- Purpose: the hand lever of a toggle clamp, which also pushes the arm shut.
- Datum: the arm pivot, clamp shut; x towards the hand, z up.
- Pivots: 6.42 mm pins at 0, 0 and x 23.4, z −15.6, turning with 0.08 mm play. Plates rub on both sides, 3 mm from the centre plane.
- Shut stop: a base lobe in the same plane, crown at x 40.5, z −17.5.
- Open stop: a flat floor at z −28, which is 7.55 mm below the arm pivot once the clamp is open.
- Obstacle: a fixed lobe of 7.5 mm radius, centred 19 mm below the arm pivot.
- Grip: soft, pushed on from the end. Mouth at x 68, centre z −9.95; pocket 14.9 × 5.9 mm, narrowing inward, 73 mm deep; five bulges 14 mm apart, the first 13 mm from the mouth.
- Loads: 3.5 kN squeezing the pivots together; 267 N down at x 104.5.
- Indoor damp; 100,000 a year; largest press 110 tonnes.

The rubbing plates fix the thickness at 6 mm, so the whole lever is one flat S235 blank, zinc plated, with both holes reamed. Cutting about 370 mm of edge, holes included, takes some 72 tonnes, which the press can give.

The nose has a 7.5 mm radius. It clears the fixed lobe by nearly 4 mm and meets the open stop with 0.05 mm of room for edge tolerance. The straight lower edge has the same room over the shut stop.

The squeeze runs below the middle of the neck between the pivots and bends it, to about 115 MPa by my estimate. A 7 mm radius fills the corner where neck and rear eye meet.

The tang is 15 mm deep. Above the stop, 267 N × 64 mm over 225 mm³ gives 76 MPa. It fills the pocket's 73 mm and is slightly larger than the pocket, so the grip stretches over it. Barbs 0.6 mm high sit under the grip's second and fourth bulges, with their steep sides towards the clamp to resist pulling off.

CAD program (build123d, mm):

```python
"""Handle, clamp shut, drawn 52.5 mm above the brief's datum: B is the arm pivot, C the rear pivot,
D the centre of the shut stop's lobe, whose radius is also EYE_R."""

from math import atan2, degrees, radians, tan
from build123d import *

SHEET = 3
HANDLE_T = 2 * SHEET
EYE_R = 7.5
PIVOT_D = 6.5
B = (0, 52.5)
C = (23.4, 36.9)
D = (40.5, 27.5)
STOP_ROOM = 0.05  # for the tolerance of the blanked edges that meet at both stops
TANG_Z, TANG_H = D[1] + EYE_R + STOP_ROOM, 15
TANG_L, TANG_R = 73, 3
BARB_L, BARB_H, BARBED_BULGES = 6, 0.6, (1, 3)
BACK_SLOPE, BACK_R = 15, 90
CHIN_SLOPE, WAIST_R = 10, 7
GRIP_X, GRIP_Z = 68, TANG_Z + TANG_H / 2
FIRST_BULGE = 13
BULGE_PITCH = 14


def corner(sketch, x, y):
    return sketch.vertices().sort_by_distance((x, y, 0))[0]


def polar(centre, radius, angle):
    return Vector(centre) + Vector(radius, 0).rotate(Axis.Z, angle)


def handle_outline():
    top, end = TANG_Z + TANG_H, GRIP_X + TANG_L
    crown = polar(B, EYE_R, 90 - BACK_SLOPE)
    knee = crown.X + (crown.Y - top) / tan(radians(BACK_SLOPE))
    chin = polar(B, EYE_R, -90 - CHIN_SLOPE)
    waist = polar(chin, C[0], -CHIN_SLOPE)
    with BuildSketch() as side:
        Polygon(B, chin, waist, (C[0], TANG_Z), (end, TANG_Z), (end, top), (knee, top), crown, align=None)
        with Locations(B, C):
            Circle(EYE_R)
            Circle(PIVOT_D / 2, mode=Mode.SUBTRACT)
        fillet(corner(side, knee, top), BACK_R)
        fillet([corner(side, C[0] - EYE_R, waist.Y), corner(side, C[0] + EYE_R, TANG_Z)], WAIST_R)
        fillet(side.vertices().group_by(Axis.X)[-1], TANG_R)
        with Locations(*[(GRIP_X + FIRST_BULGE + k * BULGE_PITCH, GRIP_Z) for k in BARBED_BULGES]):
            Trapezoid(TANG_H + 2 * BARB_H, BARB_L, degrees(atan2(BARB_L, BARB_H)), rotation=-90)
    return side.sketch


with BuildPart() as handle:
    extrude(Plane.XZ * handle_outline(), HANDLE_T / 2, both=True)

result = handle.part
```
